Stands between a 75 W halogen lamp and a turning filter wheel, and holds a light tube with a heat filter on the lamp's axis.

- Datum: top of the lamp plate, 5 mm thick. The light axis runs level, 40 mm above it.
- The tube screws in with an M20 x 1 end 6 mm long. Its 24 mm shoulder must seat 21 mm from the wheel's face.
- Towards the lamp, the next part is 29 mm from that seat.
- Fixing: M4 x 12 screws from under the plate, 10 mm to each side of the axis and 4 mm behind the seat.
- Load: the tube's weight only; strong heat from one side.
- Stray lamp light must not be reflected onwards.
- 400 a year.

The stand has to hold one threaded hole square to the light and carry heat down to the plate. A plain block of 6061 does both. It is milled, then anodised black against reflections.

It is 8 mm thick, so the tube's 6 mm end stays inside, and the screw line 4 mm behind the seat falls in the middle of the thickness. That leaves 2 mm of metal on each side of an M4 thread. The screws reach 7 mm into threads 9 mm deep.

The width is 32 mm: 6 mm of wall beside the 20 mm hole, and a full seat for the 24 mm shoulder. The block ends 16 mm above the axis, 56 mm over the plate, with 3 mm radii on the upper corners. It leaves 21 mm of open air on the lamp's side.

CAD program (FreeCAD, mm):

```python
"""Filter stand, drawn at its place in the whole instrument.

The lamp plate's top is at z = 256, the light axis at y = 346 and z = 296.
The tube's seat is at x = -39; the lamp lies towards +X, the wheel towards -X.
"""

import FreeCAD as App
import Part
from FreeCAD import Vector

PITCH = {3: 0.5, 4: 0.7, 5: 0.8, 8: 1, 20: 1}
LAMP_FLOOR = 256
LAMP_Y = 346
LAMP_Z = 296
FILTER_STAND_X = -39
X = Vector(1, 0, 0)
Z = Vector(0, 0, 1)

TUBE = Vector(FILTER_STAND_X, LAMP_Y, LAMP_Z)
STAND_SCREWS = [Vector(FILTER_STAND_X + 4, LAMP_Y + y, LAMP_FLOOR) for y in (-10, 10)]


def drill(shape, places, way, d, depth=10):
    return shape.cut([Part.makeCylinder(d / 2, depth, p, way) for p in places])


def tap(shape, places, way, m, depth):
    """A blind thread, with its core drilled three pitches deeper."""
    shape = drill(shape, places, way, m, depth)
    return drill(shape, places, way, m - PITCH[m], depth + 3 * PITCH[m])


def upright(x, t, y0, y1, top, screws):
    """A block that stands across the lamp's axis, screwed from under the lamp plate."""
    block = Part.makeBox(t, y1 - y0, top - LAMP_FLOOR, Vector(x, y0, LAMP_FLOOR))
    corners = [
        e for e in block.Edges
        if abs(e.CenterOfMass.z - top) < 1e-6 and abs(e.CenterOfMass.x - (x + t / 2)) < 1e-6
    ]
    block = block.makeFillet(3, corners)
    return tap(block, screws, Z, 4, 9)


stand = upright(FILTER_STAND_X, 8, LAMP_Y - 16, LAMP_Y + 16, LAMP_Z + 16, STAND_SCREWS)
stand = drill(stand, [TUBE], X, 20)

result = stand
Part.show(result)
```
